The underside of our bin gripper is open, and goods in the bin could catch on its wiring and motors. Please close it with a removable cover of no more than 1.3 kg.

The gripper's middle is the origin. The frame's rims leave 444 by 634 mm inside, but its corners are open beyond 206 in X and 302 in Y. There, guide pins of 14 mm stand at (±216, ±317). Six posts with M4 threads end on one level, at X ±140 and Y −250, 0 and 250. Sprung plungers of 8 mm come through at (±190, ±308).

Hook blades 36 mm wide in Y hang down at Y ±175. At their lips they sweep from 201 to 225 in X, on both sides. The cover must come off downwards even with the hooks stuck open. 4,000 a year.

A flat sheet covers everything, since the six posts all end level. It is 1.5 mm 5052, laser cut and powder coated, with no bends, and weighs about 1.1 kg.

The outline keeps 0.5 mm from the rims: 443 × 633 mm. Its corners are cut back to 206 and 302 mm, like the frame's, which leaves 3 mm beside the guide pins.

The hooks decide the main openings. When spread, the outer lips reach 225 mm, past the sheet's own edge at 221.5. A closed window would trap them, so the four openings run out through the edge as notches. They start at 191 mm, 10 mm inside the inner lips, and are 40 mm long for blades of 36. The cover then drops straight off with the hooks in any position.

The plungers get 10 mm holes, with 1 mm of room all round, and the post screws 4.5 mm holes.

CAD program (CadQuery, mm):

```python
"""Gripper cover."""

import cadquery as cq

SKIN = 2
CLEAR = {3: 3.4, 4: 4.5, 5: 5.5, 6: 6.6, 8: 9}
GRIP_X = 224
GRIP_Y = 319
GRIP_COVER = 1.5
GRIP_NOTCH = (206, 302)  # the corners are left open for the guide pins
GRIP_POSTS = [(x, y) for x in (-140, 140) for y in (-250, 0, 250)]
PLUNGER = (190, 308)
HOOK_X = 206
HOOK_Y = 175
BLADE_W = 36


def panel(w, h, r):
    return (
        cq.Workplane("XY")
        .box(w, h, GRIP_COVER, centered=(True, True, False))
        .edges("|Z")
        .fillet(r)
    )


x, y = GRIP_X - SKIN - 0.5, GRIP_Y - SKIN - 0.5
result = (
    panel(2 * x, 2 * GRIP_NOTCH[1], 3)
    .union(panel(2 * GRIP_NOTCH[0], 2 * y, 3))
    .faces(">Z")
    .workplane(origin=(0, 0, 0))
    .rarray(2 * (HOOK_X + 2), 2 * HOOK_Y, 2, 2)
    .rect(34, BLADE_W + 4)
    .cutThruAll()
    .rarray(2 * PLUNGER[0], 2 * PLUNGER[1], 2, 2)
    .hole(10)
    .pushPoints(GRIP_POSTS)
    .hole(CLEAR[4])
)
```
